Please design the front right upright of a bench console's frame; 40 a year. The neighbouring members are 30 x 30 mm bars.

Heights are from the top of the bottom sill. An M8 screw rises through the sill on the upright's axis, with 19 mm to engage. At 170 mm the front face meets a bar that slopes up to the rear at 33 degrees, and the two should form a clean joint. A horizontal front bar butts against the left face, centred at 151 mm; its end has an M8 thread on its axis. The screw for it must come from the right.

A 3 mm front panel enters the left face and a 3 mm side panel the rear face, both on the middle line with rubber edging. The upright carries about 300 N downward, including someone leaning on the console.

Panels enter on two faces and screws on two more, so slotted 30 x 30 profile does most of the work as bought. I saw it from 6063 stock with 8.2 mm slots; the panel edging sits in them without any milling.

The upper end is cut at 28.5 degrees off square, half of 90 less 33. The sloping bar gets the same cut, so their faces meet. The front face is 170 mm long and the rear one about 154 mm.

The core is tapped M8 for 22 mm at the foot, more than the 19 mm of screw. At 151 mm a 9 mm hole crosses the bar, with a 15 mm counterbore from the right. It is 9 mm deep, level with the slot's floor, so the head has a flat seat and lies below the surface.

The 300 N load is slight for this section; the joints choose its size.

CAD program (FreeCAD, mm):

```python
"""Right post, drawn lying along x: its foot is at x = 0, its front face looks to +z and its left face to +y."""

import math
import FreeCAD as App
import Part
from FreeCAD import Vector

LEFT = Vector(-1, 0, 0)
RIGHT = Vector(1, 0, 0)
AFT = Vector(0, 1, 0)
G18 = 9.73
UNF78 = 22.23  # 7/8-14 UNF
TAP_DRILL = {3: 2.5, 4: 3.3, 5: 4.2, 6: 5, 8: 6.8, 12: 11, G18: 8.8, UNF78: 20.5}
CLEAR = {3: 3.4, 4: 4.5, 5: 5.5, 6: 6.6, 8: 9}
COUNTERBORE = {3: (6.5, 3.3), 4: (8, 4.3), 5: (10, 5.3), 6: (11, 6.5), 8: (15, 9)}
BAR, SLOT, SLOT_LIP, SLOT_WIDE, SLOT_DEEP = 30, 8.2, 2.2, 16.5, 9  # 30 x 30 profile, slot 8
KNEE_Z = 200
SLOPE = 33
KNEE_MITRE = (90 - SLOPE) / 2
FRONT_BAR_Z = 181


def mirrored(half):
    """The corners on the +x side, followed by their mirror images."""
    return half + [(-x, y) for x, y in reversed(half)]


def prism(points, along):
    """Extrudes the flat outline through points."""
    return Part.Face(Part.makePolygon(points + points[:1])).extrude(along)


def hole(shape, d, point, way, deep):
    return shape.cut(Part.makeCylinder(d / 2, deep, point, way))


def counterbored(shape, size, point, way, through):
    shape = hole(shape, CLEAR[size], point, way, through)
    return hole(shape, COUNTERBORE[size][0], point, way, COUNTERBORE[size][1])


def bar_section():
    """The 30 x 30 profile with four slots."""
    face, lip, floor = BAR / 2, BAR / 2 - SLOT_LIP, BAR / 2 - SLOT_DEEP
    half = [(SLOT / 2, face), (SLOT / 2, lip), (SLOT_WIDE / 2, lip), (SLOT_WIDE / 2, 9.7), (4.5, floor)]
    side, corners = [(face, face), *mirrored(half)], []
    for _ in range(4):
        corners += side
        side = [(-y, x) for x, y in side]
    return corners


def mitred(shape, start, end, first, last):
    """Trims a length along x whose +z face runs from start to end; the mitres shorten its -z face."""
    for x, angle, way in ((start, first, 1), (end, last, -1)):
        if angle:
            lean = way * math.tan(math.radians(angle))
            corners = [(x - lean, BAR / 2 + 1), (x + lean * (BAR + 1), -BAR / 2 - 1), (x - way * BAR, -BAR / 2 - 1), (x - way * BAR, BAR / 2 + 1)]
            shape = shape.cut(prism([Vector(cx, BAR, cz) for cx, cz in corners], Vector(0, -2 * BAR, 0)))
    return shape


def bar(long, first=0, last=0, threads=(), screws=()):
    """A length of profile along x: its mitres, its M8 threads (at x), and its counterbores (x, way in)."""
    length = prism([Vector(0, y, z) for y, z in bar_section()], Vector(long, 0, 0))
    outer = [e for e in length.Edges
             if min(abs(e.CenterOfMass.y), abs(e.CenterOfMass.z)) > BAR / 2 - 0.01]
    length = length.makeFillet(2, outer)
    length = hole(length, TAP_DRILL[8], Vector(0, 0, 0), RIGHT, long)
    length = mitred(length, 0, long, first, last)
    for x in threads:
        length = hole(length, 8, Vector(x, 0, 0), LEFT if x else RIGHT, 22)
    for x, way in screws:
        length = counterbored(length, 8, Vector(x, 0, 0) - way * (BAR / 2), way, BAR)
    return length.removeSplitter()


way = AFT

result = bar(KNEE_Z - BAR, last=KNEE_MITRE, threads=[0], screws=[(FRONT_BAR_Z - BAR, way)])
Part.show(result)
```
